The drone's right tail panel leans inward, 42° above level, from a 20 mm carbon boom. Its foot joins the two and must slide off for transport; 60 a year.

Origin on the boom's axis at the foot's front end; x aft, y outward and down the panel, z out of its upper face. The boom runs on to x 231. A hole in its lower side at x 99 takes an M3 screw that places the tail. The panel starts at y -46, from x 17 to 215, 10.5% thick. Its 6 mm spar is at x 127, the rudder's 3 mm hinge rod at x 157, both at z 0.

A servo, 29 x 13 x 28 with lugs 36 apart and 9 below its top, stands with its output at x 61, y -32.5, 7 behind the case's front end, and its top at z 17.75. Its lead comes along the boom from the front, to a plug and socket that together are 24 x 10 x 4 and lie under the foot from x 14 to 38. Air load is 9 N, 125 above the joint.

Sliding off needs clearance, and flying allows none. So the sleeve is bored 20.3 mm, and only its front end is pinched: a slit 34 mm long and 2 mm wide, with an M3 bolt through an ear 17.5 mm below the axis. The ear points straight down when mounted, where a key reaches it. The screw at x 99 enters a heat-set insert and places the tail along and round the boom.

PETG suits a part that is clamped again and again. It prints standing on the sleeve's front end, so the bore comes out round; supports carry the leading edge and the pockets' roofs.

The sleeve is 226 mm long with a wall of 2.35 mm. The spar sits 18 mm deep. About the middle of that seat, 9 N x 134 mm = 1.2 N m presses with about 3.8 MPa at its ends.

The servo drops in from the upper face on to its lugs, and its plug lies in an open channel ahead of it. Two pockets with 1.7 mm walls save weight.

The model, in CadQuery:

```python
"""Tail foot right. The foot's front end lies at x = 701. The left foot is modelled, with y up the panel, and mirrored at the end."""

import math
import cadquery as cq

EDGE = 1.1  # trailing edges
SLIP = 0.3
M3_CLEAR = 3.4
M3_INSERT = 4
TAPPING_PILOT = 1.8
HINGE_D = 3
HINGE_END = 15
BOOM_D = 20
TAIL_ANGLE, TAIL_FOIL = 42, (0.105, 0)
TAIL_EDGE_X, FOOT_LEAD, TOP_LEAD = 916, 718, 797
FOOT_TOP = 46
PANEL_TOP = 296
SLEEVE_D, SLEEVE = 25, (701, 927)
EAR, EAR_DROP, SLIT = (12, 10), 17.5, (34, 2)  # pinch clamp under the sleeve's front end: long, wide; its bolt below the boom's axis
TAIL_STOP_X, TAIL_STOP_SEAT = 800, 15.5  # a screw enters the boom here and places the tail
TAIL_HINGE_X = 858
TAIL_SPAR_X = 828
TAIL_SPAR_D = 6
TAIL_SPAR_SEAT = 18
SERVO_AXIS = 7
SERVO_LUGS = 36
ARM, ARM_T, ARM_RISE = 18, 2, 3.5  # arm and horn are equally long, so surface and servo turn alike
EYE_RISE = ARM_RISE + ARM_T / 2
ROD_R = 3
Z_LEG = 2.5
MINI_SERVO, MINI_LUG_DROP = (29, 13, 28), 9  # stands through the tail foot, its arm pointing up the panel
TAIL_SERVO = (762, 32.5, ARM + ROD_R + Z_LEG / 2 - EYE_RISE)
TAIL_PLUG_FLOOR = -6.5


def heights(chord, x, foil):
    """Lower and upper surface of a NACA four-digit section, x behind its leading edge."""
    u, (thick, camber) = x / chord, foil
    half = 5 * thick * chord * (0.2969 * u ** 0.5 - 0.126 * u - 0.3516 * u ** 2 + 0.2843 * u ** 3 - 0.1036 * u ** 4) + EDGE / 2 * u
    mean = camber * chord * (1 - ((u - 0.4) / (0.4 if u < 0.4 else 0.6)) ** 2)
    return mean - half, mean + half


def section(y, lead, chord, foil):
    """A wing section across y."""
    xs = [chord * (k / 9) ** 2 for k in range(10)]
    lower, upper = ([(lead + x, heights(chord, x, foil)[k]) for x in xs] for k in (0, 1))
    points = upper[::-1] + lower[1:]
    return cq.Workplane("XZ", origin=(0, y, 0)).spline(points, parameters=list(range(len(points)))).close()


def strip(y, lead, chord, foil, start, end, wall=0):
    """The part of a section from x = start to end, inside a wall."""
    xs = [(math.sqrt(start - lead) + (math.sqrt(end - lead) - math.sqrt(start - lead)) * k / 6) ** 2 for k in range(7)]
    sides = []
    for k, inward in ((0, 1), (1, -1)):
        slopes = [(heights(chord, x, foil)[k] - heights(chord, x - 0.1, foil)[k]) / 0.1 for x in xs]
        sides.append([(lead + x, heights(chord, x, foil)[k] + inward * wall * math.hypot(1, s)) for x, s in zip(xs, slopes)])
    lower, upper = sides
    steps = list(range(len(xs)))
    return (
        cq.Workplane("XZ", origin=(0, y, 0))
        .spline(upper[::-1], parameters=steps)
        .lineTo(*lower[0])
        .spline(lower[1:], includeCurrent=True, parameters=steps)
        .close()
    )


def tail_station(s):
    """Place along the panel, leading edge, chord and section of the tail."""
    lead = FOOT_LEAD + (TOP_LEAD - FOOT_LEAD) * (s - FOOT_TOP) / (PANEL_TOP - FOOT_TOP)
    return s, lead, TAIL_EDGE_X - lead, TAIL_FOIL


MINI_MID = MINI_SERVO[0] / 2 - SERVO_AXIS


def make_tail_foot_left():
    """It slides on the boom, where a pinch bolt and a stop screw hold it."""
    x, y, z = TAIL_SERVO
    middle = x + MINI_MID
    level = (0, 0, 0), (1, 0, 0), -TAIL_ANGLE

    ear_height = EAR_DROP + EAR[0] / 2
    ear = (
        cq.Workplane(origin=(SLEEVE[0], 0, -ear_height))
        .box(EAR[0], EAR[1], ear_height, centered=(False, True, False))
        .edges(">X and <Z")
        .fillet(EAR[0] / 2)
        .edges("%CIRCLE")
        .fillet(2.4)
    )
    bolt = (
        cq.Workplane("XZ", origin=(SLEEVE[0] + EAR[0] / 2, 0, -EAR_DROP))
        .circle(M3_CLEAR / 2)
        .extrude(EAR[1], both=True)
    )
    ear = ear.cut(bolt)

    panel = cq.Solid.makeLoft([section(*tail_station(s)).val() for s in (4, FOOT_TOP)], True)
    foot = (
        cq.Workplane("YZ", origin=(SLEEVE[0], 0, 0))
        .circle(SLEEVE_D / 2)
        .extrude(SLEEVE[1] - SLEEVE[0])
        .edges("%CIRCLE")
        .chamfer(0.6)
        .union(cq.Workplane(obj=panel))
        .union(ear.rotate(*level))
    )

    stop = cq.Vector(TAIL_STOP_X, 0, -TAIL_STOP_SEAT)
    foot = foot.union(cq.Workplane(obj=cq.Solid.makeCone(4.5, 6.5, 7, stop)))
    foot = foot.cut(cq.Workplane(origin=stop.toTuple()).circle(M3_INSERT / 2).extrude(TAIL_STOP_SEAT))

    # the bore, with a lead-in at the front
    bore = (BOOM_D + SLIP) / 2
    foot = foot.cut(
        cq.Workplane("XY")
        .polyline([(SLEEVE[0], 0), (SLEEVE[1], 0), (SLEEVE[1], bore), (SLEEVE[0] + 0.6, bore), (SLEEVE[0], bore + 0.6)])
        .close()
        .revolve(360, (0, 0, 0), (1, 0, 0))
    )
    slit = (
        cq.Workplane(origin=(SLEEVE[0], 0, -2 * EAR_DROP))
        .box(*SLIT, 2 * EAR_DROP, centered=(False, True, False))
    )
    foot = foot.cut(slit.rotate(*level))

    for a, b in ((x + 36, TAIL_SPAR_X - 6), (TAIL_SPAR_X + 6, TAIL_HINGE_X - 5)):  # pockets that save weight
        foot = foot.cut(strip(*tail_station(FOOT_TOP), a, b, wall=1.7).extrude(FOOT_TOP - 15))

    width = MINI_SERVO[1] + 2 * SLIP
    seat = (middle, y, z - MINI_LUG_DROP)
    foot = (
        foot.cut(cq.Workplane(origin=seat).box(MINI_SERVO[0] + 2 * SLIP, width, 60))
        .cut(cq.Workplane(origin=seat).box(SERVO_LUGS + 7, width, 20, centered=(True, True, False)))
        .cut(cq.Workplane(origin=seat).rarray(SERVO_LUGS, 1, 2, 1).circle(TAPPING_PILOT / 2).extrude(-6))
        .cut(
            cq.Workplane(origin=(SLEEVE[0], y, TAIL_PLUG_FLOOR - 10))
            .box(x - SLEEVE[0], width, 10, centered=(False, True, False))
        )
    )

    for place, d, depth in ((TAIL_SPAR_X, TAIL_SPAR_D, TAIL_SPAR_SEAT), (TAIL_HINGE_X, HINGE_D, HINGE_END)):
        foot = foot.cut(
            cq.Workplane("XZ", origin=(place, FOOT_TOP, 0))
            .circle((d + SLIP) / 2)
            .extrude(depth + 0.5, both=True)
        )
    return foot


part = make_tail_foot_left()

result = part.mirror("XZ")
```
